This upright joins base and top flange, 498.7 mm apart, in a wafer robot's 294 mm round drive can, and guides its lift; 150 a year, in air. From the can's axis and the base's top, it stands at -y, behind y -105, and carries two size 20 guide blocks (M6, 53 x 40) at z 147 and 247, seated at y -126; their rail's screws (x 0, z 81 to 381 by 60 at the top of travel) need a key from outside. Two 16 mm stop bushes at x ±46, on pins that reach y -112, travel ±21.05 about z 160, and three 26 x 12 x 7 sensors (x 58 to 84, M3 at x 76) sit at z 120 and ±28.05 from it. Flange: M5 at (±62.1, -128.2), (±39.7, -136.8), 6 mm dowels (±12, -136); base: M6 at (±68, -116), (±46, -126), (0, -136.5), dowels (±22, -135). Covers 2.5 thick, 292.1 mm over their outside, end 30 degrees from its middle, 35 in the top 80 mm; each is held here by four M3 screws, 32 degrees from the middle, at z 32.5 to 406 by 124.5. Load: 125 N m in work, 4.4 kN on a stop.

The spine must hold the guide straight and still let keys in from outside, so it is one piece milled from 6061 plate and anodised. Its section is a segment of the can, 172 mm wide and 42 mm deep, with a 70 mm channel 21 mm deep for the blocks.

The 125 N m puts about 1.25 kN on each of two blocks 100 mm apart. Their M6 screws come from outside through counterbores that leave 8 mm under the heads. Five holes let in the key for the rail's M5 screws. This 4 mm key measures up to 4.53 mm over its corners, too much for a 4.5 mm hole, so they are drilled 5.5 mm. The blocks, 77.5 mm long, cover z 108 to 186 and 208 to 286. Four holes meet their screws at the top of the stroke. The screw at z 141 is then behind the lower block, so its hole is at z 102.9, where the screw stands at the foot of the 38.1 mm stroke; the hole's edge clears the block by 2.6 mm.

The screw at z 261 misses the need: it sinks only to z 222.9, behind the upper block all the way, and no key reaches it from outside. It must be tightened on the bench, before the blocks slide onto the rail. With the upper block at z 267, a sixth hole at z 222.9 would reach it, but the brief sets that block at z 247. The lead engineer must choose: move the block, or accept one screw that is reached only on the bench.

Two slots, 58.1 x 17 mm and 8 deep, let the bushes travel and stop them at their ends. A 1 mm groove keeps the sensors square.

The flange's screws sit in two pockets at ±21 degrees, under a 14 mm ledge; each sill slopes at 45 degrees for the key. A rebate on each side lets the cover in, with four M3 threads.

The part in FreeCAD (millimetres):

```python
"""Spine."""

import math
import FreeCAD as App
import Part
from FreeCAD import Vector

STROKE = 38.1
GRIP = 0.02  # interference of a dowel or a pressed ring
PITCH = {3: 0.5, 4: 0.7, 5: 0.8, 6: 1}
CLEARANCE = {3: 3.4, 4: 4.5, 5: 5.5, 6: 6.6}
COUNTERBORE = {3: 6, 4: 7.5, 5: 9.5, 6: 10.5}
CAN_D, CAN_H = 292.1, 519.7
BASE_D, BASE_T = 294, 21
SPINE_H = CAN_H - BASE_T
SPINE_HALF, SPINE_FACE, CHANNEL_HALF, CHANNEL_FLOOR = 86, -105, 35, -126  # inner side
SEAM, UPPER_SEAM, SEAM_STEP = 30, 35, 80  # degrees from the spine's middle, and the step's depth under the flange
POCKET_ANGLE, POCKET_W, POCKET_H, POCKET_DEPTH, POCKET_LEDGE, RAMP_HALF = 21, 47, 51, 10, 14, 12.5
COVER_T = 2.5
COVER_R = CAN_D / 2 - COVER_T
COVER_SCREW_Z = [32.5 + 124.5 * k for k in range(4)]
COVER_SCREW_ANGLE = -58
BLOCK_Z, BLOCK_HOLES = (147, 247), (53, 40)  # size 20 flanged guide blocks
RAIL_PITCH = 60
KEY_HOLE_Z = [*(81 + RAIL_PITCH * k for k in (0, 2, 4, 5)), 81 + RAIL_PITCH - STROKE]  # meet the rail's screws at the top of the stroke, and the second at its foot; the fourth stays behind a block
BUFFERS, BUFFER, OVERTRAVEL = [(-46, 160), (46, 160)], (12, 16, 14), 2  # x and z; bore, outside and length of each bush
LIFT_FLAG_AT = (45, 120)
LIFT_FLAG_SIZE = (25, 12, 2)
LIFT_SENSOR_X = 64
SENSOR, SENSOR_SLOT, SENSOR_LEAD, SENSOR_TRACK = (26, 12, 7), 4, 2, 1  # size; its range of setting; how far ahead of its middle it trips; depth of its groove

X_AXIS, Y_AXIS, Z_AXIS = Vector(1, 0, 0), Vector(0, 1, 0), Vector(0, 0, 1)


def grid(xs, ys):
    return [(x, y) for x in xs for y in ys]


def moved(points, by):
    return [(x + by[0], y + by[1]) for x, y in points]


def down(points, z):
    """Sites of holes or screws that point down from height z."""
    return [App.Placement(Vector(x, y, z), App.Rotation()) for x, y in points]


def up(points, z):
    return [App.Placement(Vector(x, y, z), App.Rotation(X_AXIS, 180)) for x, y in points]


def inward(points, y):
    """Sites (x, z) that point toward +y."""
    return [App.Placement(Vector(x, y, z), App.Rotation(X_AXIS, 90)) for x, z in points]


def outward(points, y):
    return [App.Placement(Vector(x, y, z), App.Rotation(X_AXIS, -90)) for x, z in points]


def radial(r, angle, z):
    """A site that points at the Z axis."""
    turn = App.Placement(Vector(0, 0, 0), App.Rotation(Z_AXIS, angle))
    return turn * App.Placement(Vector(r, 0, z), App.Rotation(Y_AXIS, 90))


CAN_R = BASE_D / 2
POCKET_R = CAN_R - POCKET_DEPTH
SPINE_TOP_SCREWS = [tuple(App.Rotation(Z_AXIS, a).multVec(Vector(side * 12, -POCKET_R - 4.9, 0)))[:2] for a in (-POCKET_ANGLE, POCKET_ANGLE) for side in (-1, 1)]
SPINE_TOP_PINS = grid((-12, 12), (-136,))
SPINE_FOOT_SCREWS = [(-68, -116), (-46, -126), (0, -136.5), (46, -126), (68, -116)]
SPINE_FOOT_PINS = grid((-22, 22), (-135,))
BLOCK_SCREWS = [(x, z + dz) for z in BLOCK_Z for x, dz in grid((-BLOCK_HOLES[0] / 2, BLOCK_HOLES[0] / 2), (-BLOCK_HOLES[1] / 2, BLOCK_HOLES[1] / 2))]
LIMIT_OFFSET = (STROKE + OVERTRAVEL + LIFT_FLAG_SIZE[1]) / 2 + SENSOR_LEAD  # each limit is set, in its slot, to trip half way to the stop
LIFT_SENSORS = [(LIFT_SENSOR_X, LIFT_FLAG_AT[1] + way * LIMIT_OFFSET) for way in (-1, 0, 1)]
SENSOR_MIDDLE, SENSOR_SCREW = 7, 12  # from the sensing spot


def placed(shape, site):
    return shape.transformed(site.toMatrix())


def cutter(*steps):
    """A turned tool from (diameter, z) steps, top first."""
    corners = [(0, steps[0][1]), *steps, (0, steps[-1][1])]
    points = [Vector(d / 2, 0, z) for d, z in corners]
    return Part.Face(Part.makePolygon(points + points[:1])).revolve(Vector(0, 0, 0), Z_AXIS, 360)


def sink(sites, *steps):
    tool = cutter(*steps)
    return [placed(tool, site) for site in sites]


def drilled(sites, d, depth):
    return sink(sites, (d, 1), (d, -depth))


def reamed(sites, d, depth, lead=0.3):
    return sink(sites, (d + 2 * lead, 0), (d, -lead), (d, -depth))


def dowelled(sites, d, depth):
    """Reamed under size, to grip a dowel."""
    return reamed(sites, d - GRIP, depth)


def tapped(sites, m, engaged):
    """A blind thread for so much screw; the tap drill runs on past it."""
    thread = math.ceil(2 * (engaged + 1.6 * PITCH[m])) / 2
    return sink(sites, (m, 0.2), (m, -thread), (m - PITCH[m], -thread), (m - PITCH[m], -thread - 2 * PITCH[m]))


def counterbored(sites, m, sunk, depth):
    return sink(sites, (COUNTERBORE[m], 0), (COUNTERBORE[m], -sunk), (CLEARANCE[m], -sunk), (CLEARANCE[m], -depth))


def rounded_block(w, h, r, t):
    """Centred on the origin in x and y, with its upright edges rounded."""
    block = Part.makeBox(w, h, t, Vector(-w / 2, -h / 2, 0))
    return block.makeFillet(r, [e for e in block.Edges if e.BoundBox.ZLength > t / 2])


def slot_block(length, width, t):
    """Centred on the origin, long in y."""
    r, reach = width / 2, (length - width) / 2
    a, b, c, d = Vector(r, -reach, 0), Vector(r, reach, 0), Vector(-r, reach, 0), Vector(-r, -reach, 0)
    edges = [
        Part.LineSegment(a, b).toShape(),
        Part.Arc(b, Vector(0, reach + r, 0), c).toShape(),
        Part.LineSegment(c, d).toShape(),
        Part.Arc(d, Vector(0, -reach - r, 0), a).toShape(),
    ]
    return Part.Face(Part.Wire(edges)).extrude(Vector(0, 0, t))


def pocket_plane(side):
    """Square to the pocket on that side of the spine, at its floor; x runs round the can, y up."""
    turn = App.Placement(Vector(0, 0, 0), App.Rotation(Z_AXIS, side * POCKET_ANGLE))
    return turn * App.Placement(Vector(0, -POCKET_R, 0), App.Rotation(X_AXIS, 90))


def seam_offset(angle):
    return COVER_R * math.sin(math.radians(angle - POCKET_ANGLE))


def cover_sites(side, r):
    return [radial(r, 90 + side * (COVER_SCREW_ANGLE - 90), z) for z in COVER_SCREW_Z]


def cover_rebate(side):
    low, high, edge = (side * v for v in (seam_offset(SEAM), seam_offset(UPPER_SEAM), 50))
    r = 3.2
    start, end = Vector(low, step - r, -5), Vector(low + side * r, step, -5)
    middle = Vector(low + side * r * (1 - math.sqrt(0.5)), step - r * (1 - math.sqrt(0.5)), -5)
    corners = [(low, -5), (edge, -5), (edge, SPINE_H + 5), (high, SPINE_H + 5), (high, step)]
    outline = Part.makePolygon([start, *(Vector(x, y, -5) for x, y in corners), end])
    wire = Part.Wire(outline.Edges + [Part.Arc(end, middle, start).toShape()])
    block = placed(Part.Face(wire).extrude(Vector(0, 0, 20)), pocket_plane(side))
    return block.cut(Part.makeCylinder(COVER_R, 3 * SPINE_H, Vector(0, 0, -1.5 * SPINE_H)))


step, sill = SPINE_H - SEAM_STEP, SPINE_H - POCKET_LEDGE - POCKET_H

spine = Part.makeCylinder(CAN_R, SPINE_H)
spine = spine.common(Part.makeBox(2 * SPINE_HALF, CAN_R, SPINE_H, Vector(-SPINE_HALF, SPINE_FACE - CAN_R, 0)))
spine = spine.cut(Part.makeBox(2 * CHANNEL_HALF, 2 * (SPINE_FACE - CHANNEL_FLOOR), SPINE_H, Vector(-CHANNEL_HALF, CHANNEL_FLOOR, 0)))

for side in (-1, 1):
    plane = pocket_plane(side)
    spine = spine.cut(cover_rebate(side))  # rebate for the cover

    # pocket for the flange's screws
    pocket = rounded_block(POCKET_W, POCKET_H, 4.5, POCKET_DEPTH + 1)
    spine = spine.cut(placed(pocket, plane * App.Placement(Vector(0, sill + POCKET_H / 2, 0), App.Rotation())))

    # its sill slopes, for the key
    apex, ramp = plane * App.Placement(Vector(0, sill + 0.3, 0.3), App.Rotation()), POCKET_DEPTH
    points = [Vector(-RAMP_HALF, y, z) for y, z in ((0, 0), (ramp, ramp), (-ramp, ramp), (0, 0))]
    wedge = Part.Face(Part.makePolygon(points)).extrude(Vector(2 * RAMP_HALF, 0, 0))
    spine = spine.cut(placed(wedge, apex))
    half_cone = Part.makeCone(0, ramp, ramp, Vector(0, 0, 0), Z_AXIS, 180)
    for x, turn in ((-RAMP_HALF, 90), (RAMP_HALF, -90)):
        spine = spine.cut(placed(half_cone, apex * App.Placement(Vector(x, 0, 0), App.Rotation(Z_AXIS, turn))))

    spine = spine.cut(tapped(cover_sites(side, COVER_R), 3, 5.5))

spine = spine.cut(counterbored(inward(BLOCK_SCREWS, -CAN_R), 6, CAN_R + CHANNEL_FLOOR - 8, CAN_R + CHANNEL_FLOOR))
spine = spine.cut(drilled(inward(grid((0,), KEY_HOLE_Z), -CAN_R), 5.5, CAN_R + CHANNEL_FLOOR))  # for a 4 mm key, 4.53 over its corners

# the buffers' slots, whose ends stop the lift
slot = slot_block(STROKE + 2 * OVERTRAVEL + BUFFER[1], BUFFER[1] + 1, 8)
spine = spine.cut([placed(slot, site) for site in inward(BUFFERS, SPINE_FACE)])

# the groove that keeps the lift's sensors square
groove = rounded_block(SENSOR[0] + 0.2, 2 * (LIMIT_OFFSET + SENSOR[1] + SENSOR_SLOT), 6.5, SENSOR_TRACK)
spine = spine.cut([placed(groove, site) for site in inward([(LIFT_SENSOR_X + SENSOR_MIDDLE, LIFT_FLAG_AT[1])], SPINE_FACE)])
spine = spine.cut(tapped(outward(moved(LIFT_SENSORS, (SENSOR_SCREW, 0)), SPINE_FACE - SENSOR_TRACK), 3, 5))

spine = spine.cut(drilled(down(SPINE_TOP_SCREWS, SPINE_H), CLEARANCE[5], POCKET_LEDGE))
spine = spine.cut(dowelled(down(SPINE_TOP_PINS, SPINE_H), 6, 9))
spine = spine.cut(tapped(up(SPINE_FOOT_SCREWS, 0), 6, 11))
spine = spine.cut(dowelled(up(SPINE_FOOT_PINS, 0), 6, 10))

result = spine.removeSplitter()
Part.show(result)
```
